The brake of a robot joint has a plate that slides up and down on four of these pins. With six joints an arm, that makes 24,000 pins a year.

Each pin stands in a Ø4.7 hole in a 2 mm steel sheet and must never come loose. The sliding plate is hard-anodised aluminium, 4 mm thick, with Ø6.1 holes. It moves between 0.5 and 3.5 mm above the sheet, and the pin has to end its travel at the top; light springs push it there.

When the brake catches at full speed, the plate is struck sideways with about 1.1 kN (an estimate), taken by the four pins and nearly in line with two of them, with the plate at the top.

Ratchet teeth sweep past 4.5 mm from the pin's axis, from 8 mm above the sheet. Below the sheet there is 1 mm of room.

24,000 a year of a small stepped pin is work for cold heading. The plate's hard anodised holes would wear a soft pin, so it is 16MnCr5, case-hardened, with the tail left soft for riveting.

The body is Ø6 and 7.5 mm long: 0.5 mm of gap, 4 mm of plate and 3 mm of travel. The head that stops the plate is only Ø7 and 1.2 mm high, which leaves 1 mm to the passing teeth. That is enough for light springs.

The tail is Ø4.6, so the body's shoulder rests on the sheet and helps against tilting. With equal shares, a blow of 275 N acts 5.5 mm above the sheet and gives 158 MPa in the tail. But the blow runs nearly in line with two of the pins, and with the play in the holes these can take almost all of it: 550 N each, or 317 MPa if the tail bends alone. Soft 16MnCr5 yields at about that, so the riveting must draw the shoulder tight onto the sheet.

As headed, the tail is 3.7 mm long. Upset, it fills the hole and forms a head 0.9 mm high, within the 1 mm below the sheet.

The model, in CadQuery:

```python
"""Guide pin. Case-hardened; its head ends the sliding plate's travel. Tenon and shoulder take the ratchet's blow.
Drawn riveted; z = 0 is the sheet's underside, and the shoulder rests on its upper face at z = 2."""

import cadquery as cq

sheet = 2
slider_z = 2.5
slider = 4
brake_travel = 3
slider_top = slider_z + slider
guide_d, guide_tenon, guide_head, guide_head_height, guide_play = 6, 4.6, 7, 1.2, 0.1
rivet_d = 6.4
rivet_head = 0.9

head, hole, rivet = slider_top + brake_travel, (guide_tenon + guide_play) / 2, rivet_d / 2

result = (
    cq.Workplane("XZ")
    .polyline([
        (0, head + guide_head_height),
        (guide_head / 2, head + guide_head_height),
        (guide_head / 2, head),
        (guide_d / 2, head),
        (guide_d / 2, sheet),
        (hole, sheet),
        (hole, 0),
        (rivet, 0),
        (rivet, 0.5 - rivet_head),
        (rivet - 0.5, -rivet_head),
        (0, -rivet_head),
    ])
    .close()
    .revolve(360, (0, 0, 0), (0, 1, 0))
)
```
